The bottom of a rover's body carries two 1.4 kg battery packs and small electronics, and may land on a rock with 245 N at its edge, which is half the 40 kg rover's weight and a quarter more. With x across, y forward and zero in the middle, it hangs from two cross walls by M4 screws at (±45, ±45). Two side plates, 4 mm thick, stand on it along x = ±66. Shell panels screw up into it with M4 at (±118, ±70) and (±118, ±126). The pack bays stand at x = ±106 and take M3 screws at y = ±91.5. Along x = 0 three units take M3 at y = ±29, 73, 127, −67 and −133. A 20 mm switch is worked from below at (40, −18). The shell leaves 290 × 310 mm. Two are needed a year.

Every neighbour bears on the top or the underside of one flat plate, so a single laser-cut piece does the job, with no bends and no milling. I choose 6061-T6, 6 mm thick, because the shell and the units can then screw straight into it. An M4 thread gets 5 mm of engagement, and no nuts have to be reached under the packs.

The plate is 280 mm square with 20 mm corners, which clears the shell all round. Under each pack bay a 40 × 90 mm window saves weight.

The worst section is the 14 mm strip between a window and the plate's rim, when the rock meets it halfway along its 90 mm. Even if its ends were free to tilt, the rock's 245 N would give 245 × 90 / 4 / (14 × 6² / 6) = 66 MPa, and 6061-T6 yields at 240. At a window's inner edge, 54 mm from the rim, where 190 mm of width is left, it is 245 × 54 / (190 × 6² / 6) = 12 MPa. So threads set the thickness, not strength. The switch gets a 20.3 mm hole.

CAD program (CadQuery, mm):

```python
"""Floor."""

import cadquery as cq

DRIVE_Y = 50
PLATE_T = 10
FLOOR_Z = 243
FLOOR_T = 6
FLOOR_Y = 140
FLOOR_TOP = FLOOR_Z + FLOOR_T
EDGE_SCREW_X = 45
BATTERY = (62, 127, 112)
BATTERY_X = 106
SWITCH_AT = (40, -18)
SWITCH_D = 20
BELLY_SCREW_X = 118
BELLY_SCREW_Y = (70, 126)
CLEAR = {2: 2.4, 2.5: 2.9, 3: 3.4, 4: 4.5, 5: 5.5}  # ISO 273 clearance holes


EDGE_SCREWS = [(x, end * (DRIVE_Y - PLATE_T / 2)) for x in (-EDGE_SCREW_X, EDGE_SCREW_X) for end in (1, -1)]
BELLY_SCREWS = [(side * BELLY_SCREW_X, end * y) for side in (1, -1) for end in (1, -1) for y in BELLY_SCREW_Y]
BATTERY_SCREWS = [(BATTERY_X, side * (BATTERY[1] / 2 + 28)) for side in (-1, 1)]
UNITS = {"Inertial unit": ((42, 46, 24), 58, (0, 0, FLOOR_TOP)), "Contactor": ((50, 42, 52), 54, (0, 100, FLOOR_TOP)), "Converter": ((116, 54, 30), 66, (0, -100, FLOOR_TOP))}


def unit_screws(name):
    _, pitch, (x, y, _) = UNITS[name]
    return [(x, y + side * pitch / 2) for side in (-1, 1)]


def make_floor():
    openings = (
        cq.Workplane("XY")
        .pushPoints([(-BATTERY_X, 0), (BATTERY_X, 0)])
        .rect(40, 90)
        .extrude(FLOOR_T)
        .edges("|Z")
        .fillet(10)
    )
    return (
        cq.Workplane("XY")
        .rect(280, 2 * FLOOR_Y)
        .extrude(FLOOR_T)
        .edges("|Z")
        .fillet(20)
        .cut(openings)
        .faces(">Z")
        .workplane(origin=(0, 0, FLOOR_T))
        .pushPoints(EDGE_SCREWS)
        .hole(CLEAR[4])
        .pushPoints(BELLY_SCREWS)
        .hole(4)
        .pushPoints([SWITCH_AT])
        .hole(SWITCH_D + 0.3)
        .pushPoints([(side * x, y) for side in (1, -1) for x, y in BATTERY_SCREWS] + [p for name in UNITS for p in unit_screws(name)])
        .hole(3)
    )


result = make_floor()
```
